- Visible cover: the middle third of a care robot's column, left half of the back and the left side.
- Datum: column's middle, on the frame's back face, at the lower seam; x forward, y left, z up.
- Frame: cross plates at x 0 with M4 threads at y 21, z 21, 306 and 498.
- Front corner piece: outer face at y 274, M4 nuts at x 150, z 21, 221 and 436. This skin must cover them.
- Like skins adjoin at z 0, at z 518 and at y 0.
- In the side: a charging socket, M8 thread, at (105,85), and a plugged 20 mm service opening at (122,25). Clips for a crank are stuck on at (95,300) and (95,350).
- The frame stands on a welded base, so holes may be off by some tenths.
- Knocks, disinfectant. 100 a year.

At 100 a year a pressing tool wouldn't pay, so the skin is one flat blank of 1.2 mm 5052, laser cut and folded once at the column's rear corner. That fold stiffens both faces. Anodising stands up to wiping and can't chip at the edges as paint does.

It stops 0.3 mm short of each seam line, which leaves even 0.6 mm gaps to its neighbours. The side runs forward to x 168, well past the nuts at 150.

Six 5 mm holes take M4 screws; the extra millimetre lets the skin be lined up with its neighbours although the base is welded. The socket's hole is 8.2 mm and the service opening 20. The clips need no holes.

The model, in CadQuery:

```python
"""Left middle skin. Here z counts from the floor: the lower seam, z 0 in the brief, is at z 295."""

import cadquery as cq

LIFT_RANGE = (-50, 420)
HALF = 274
SKIN, FOLD, SEAM = 1.2, 1.5, 0.6
COVER_HOLE = 5  # for M4, with room for the welded base's tolerance
SKIN_OUT, SKIN_FRONT = HALF + SKIN, 168
SKIN_SEAMS = (295, 813)
CHARGE_AT, CHARGE_HOLE = (105, 380), 8
GREASE_AT = (122, 370)
GREASE_PORT = 20

SEAM_SCREWS = [(21, z) for z in (316, 601, 793)]
CORNER_SCREWS = [(150, z) for z in (316, 516, 731)]
PORT_SEAT = (GREASE_AT[0], GREASE_AT[1] + LIFT_RANGE[0])  # the grease gun goes in here, with the lift at its lowest

low, high = SKIN_SEAMS[0] + SEAM / 2, SKIN_SEAMS[1] - SEAM / 2

part = (
    cq.Workplane("XY", origin=(0, 0, low))
    .moveTo(SKIN_FRONT, SKIN_OUT)
    .lineTo(FOLD, SKIN_OUT)
    .tangentArcPoint((-SKIN, HALF - FOLD), relative=False)
    .lineTo(-SKIN, SEAM / 2)
    .lineTo(0, SEAM / 2)
    .lineTo(0, HALF - FOLD)
    .tangentArcPoint((FOLD, HALF), relative=False)
    .lineTo(SKIN_FRONT, HALF)
    .close()
    .extrude(high - low)
)

rear = cq.Workplane("YZ", origin=(-SKIN, 0, 0))
outside = cq.Workplane("XZ", origin=(0, SKIN_OUT, 0))

part = (
    part
    .cut(rear.pushPoints(SEAM_SCREWS).circle(COVER_HOLE / 2).extrude(10))
    .cut(outside.pushPoints(CORNER_SCREWS).circle(COVER_HOLE / 2).extrude(10))
    .cut(outside.pushPoints([PORT_SEAT]).circle(GREASE_PORT / 2).extrude(SKIN))
    .cut(outside.pushPoints([CHARGE_AT]).circle((CHARGE_HOLE + 0.2) / 2).extrude(SKIN))
)

result = part
```
